- Job: the hinge pin of a sprung swing arm that carries one driven wheel of an indoor robot. The pin stays fixed in the arm and turns in the chassis block.
- Datum: the arm's outer face, measured inward.
- Arm: 0 to 16 mm, bore 16 mm.
- Block with two flanged dry bushes, bore 16 mm: flange faces at 16 and 58 mm.
- The pin must keep arm and block together endways, with little play, and slide out of the block toward the outer side, together with the arm, for service.
- The wheel passes 18 mm outside the arm's face.
- Load: up to 30 N m of bending where the pin leaves the arm, with a sideways shove on the wheel included.
- Motion: 18° of swing in all, many times a day; dusty floors, no greasing.
- 600 a year.

The pin has to grip in one bore and turn freely in two others of the same nominal size. I turn it from C45 bar with two diameters: 16.04 mm where it presses into the arm, and 15.96 mm where it runs in the bushes.

At 30 N m the 15.96 mm section sees 30,000 / 399 mm³ = 75 MPa, which is low for this steel.

A head 20 mm across and 2 mm thick stops against the arm's outer face and stays well clear of the wheel. At the other end a groove of 15.2 mm takes a standard circlip. It starts 58.1 mm from the head, 0.1 mm past the last bush flange, so the arm swings freely but hardly moves sideways. The end is chamfered 0.8 mm to enter the bushes. Blackening slows rust indoors.

The model, in FreeCAD:

```python
"""Pivot pin."""

import FreeCAD as App
import Part
from FreeCAD import Vector

ARM_T = 16
PIVOT_BLOCK = (40, 32, 44)
PIN_D = 16
PIN_L, PIN_GROOVE = 62, (15.2, 1.1)  # DIN 471, 16 mm
PIN_GROOVE_Z = ARM_T + PIVOT_BLOCK[0] + 2.1  # from under the head


def turned(points):
    """A solid of revolution about z, from its half section as radius and height."""
    outline = [Vector(r, 0, z) for r, z in points]
    face = Part.Face(Part.makePolygon(outline + outline[:1]))
    return face.revolve(Vector(0, 0, 0), Vector(0, 0, 1), 360)


seat, journal, (groove_d, groove_w) = PIN_D / 2 + 0.02, PIN_D / 2 - 0.02, PIN_GROOVE
pin = turned([
    (0, -2), (10, -2), (10, 0), (seat, 0), (seat, ARM_T - 1), (journal, ARM_T),
    (journal, PIN_GROOVE_Z), (groove_d / 2, PIN_GROOVE_Z),
    (groove_d / 2, PIN_GROOVE_Z + groove_w), (journal, PIN_GROOVE_Z + groove_w),
    (journal, PIN_L - 0.8), (journal - 0.8, PIN_L), (0, PIN_L),
])

result = pin
Part.show(result)
```
